Boat crews set how deep a float's line hangs by winding up what they don't need. The part hangs in the water, where the float's two-legged bridle meets the line.

- Line and bridle: 2.5 mm floating cord. Both bridle legs and the line's upper end are attached at the top.
- Storage: up to 7.5 m.
- The working end leaves at the bottom. It carries a snap hook 18 mm wide, with a swivel 8 mm thick, that stays tied on.
- No stored turn may come off under load, and the crew sets the length without tying knots.
- Proof pull: 200 N from top to bottom.
- Wet hands; sun and sea water. Laid on deck, it shouldn't grind the cord.
- 20 a year, no moulds.

A flat plate suits wet hands and prints well: ASA for the sun, laid flat and solid, so the pull runs along the layers. It is 4 mm thick, 58 mm wide and 97 mm long.

The waist is 36 mm wide and 45 mm long. Eighteen turns fit side by side, and four layers hold about 7.8 m between horns 11 mm high.

An 8 mm eye at the top takes the three cords. At the bottom I choose a closed slot over an open cleat, which could let a turn slip off. The slot is 20 by 10 mm, so the hook passes through flat. Passed twice, the line has a round turn on the bar and holds without a knot.

That bar is 7 mm wide. As a fixed beam over 17 mm, 200 N gives 425 N·mm, or about 16 MPa after the edge chamfers. The chamfers, 1 mm all round, spare the cord. On deck the plate rests on four lugs, whichever face is down. Four layers stand 10 mm proud of each face. The fourth ends near the top, so the line crosses them all on its way to the slot, which makes 12.5 mm. Lugs one cord high would fall 10 mm short, and lugs on one face only would leave the line on the deck when they point up. So each face has four, 13.5 mm high, and the winder is 31 mm thick over them. A sideways knock loads them across the layers, so they run inward to a length of 17 mm, where the horn alone has room for 7 mm. The lower four raise the plate off the print bed: it prints on supports, and the face and edges that these leave rough are sanded smooth before any line goes on.

CAD program (build123d, mm):

```python
"""Winder. Its y points to the bridle. Its origin is the middle of the waist."""

from build123d import *

WINDER_T = 4
WINDER_EDGE = 1
WINDER_ROUND = 2
WAIST_W, WAIST_L, RAIL_W, HORN_L, HORN_W = 36, 45, 6, 11, 6
WINDER_EYE_D, WINDER_SLOT_W, WINDER_SLOT_L, WINDER_WEB, WINDER_BAR = 8, 10, 20, 5, 7
WINDER_EYE_Y = WAIST_L / 2 + WINDER_WEB + WINDER_EYE_D / 2
WINDER_SLOT_Y = -WAIST_L / 2 - WINDER_WEB - WINDER_SLOT_L + WINDER_SLOT_W / 2  # the middle of its far end
CORD_D = 2.5
LUG_L, LUG_H = 17, 5 * CORD_D + 1  # four layers of line, the line that crosses them to the slot, and 1 to spare


def mirrored(half):
    """A symmetric outline from its right half."""
    return [*half, *[(-y, z) for y, z in reversed(half)]]


waist_x, waist_y = WAIST_W / 2, WAIST_L / 2
horn_x, horn_y = waist_x + HORN_L, waist_y + HORN_W
head_r, foot_r = WINDER_EYE_D / 2 + WINDER_BAR, WINDER_SLOT_W / 2 + WINDER_BAR
head_y, foot_y = WINDER_EYE_Y + head_r, WINDER_SLOT_Y - foot_r
with BuildPart() as winder:
    with BuildSketch() as outline:
        Polygon(*mirrored([(foot_r, foot_y), (waist_x, -horn_y), (horn_x, -horn_y), (horn_x, -waist_y), (waist_x, -waist_y), (waist_x, waist_y),
                           (horn_x, waist_y), (horn_x, horn_y), (waist_x + WINDER_WEB, horn_y), (head_r / 2, head_y)]), align=None)
        fillet(outline.vertices().group_by(Axis.Y)[0], foot_r - WINDER_ROUND)
        fillet(outline.vertices().group_by(Axis.Y)[-1], head_r - WINDER_ROUND)
        fillet(outline.vertices().filter_by_position(Axis.Y, -horn_y - 0.1, horn_y + 0.1), WINDER_ROUND)
        RectangleRounded(WAIST_W - 2 * RAIL_W, WAIST_L, RAIL_W, mode=Mode.SUBTRACT)
        with Locations((0, WINDER_EYE_Y)):
            Circle(WINDER_EYE_D / 2, mode=Mode.SUBTRACT)
        with Locations((0, WINDER_SLOT_Y + (WINDER_SLOT_L - WINDER_SLOT_W) / 2)):
            SlotOverall(WINDER_SLOT_L, WINDER_SLOT_W, rotation=90, mode=Mode.SUBTRACT)
    extrude(amount=WINDER_T)
    chamfer(winder.faces().filter_by(Axis.Z).edges(), WINDER_EDGE)
    # a lug at each horn, on both faces: laid down, it rests on these and not on the line
    with BuildSketch(Plane.XY.offset(-LUG_H)):
        with GridLocations(2 * (horn_x - WINDER_ROUND) - LUG_L, WAIST_L + HORN_W, 2, 2):
            SlotOverall(LUG_L, HORN_W - 2 * WINDER_EDGE - 0.4)
    extrude(amount=WINDER_T + 2 * LUG_H)

result = winder.part
```
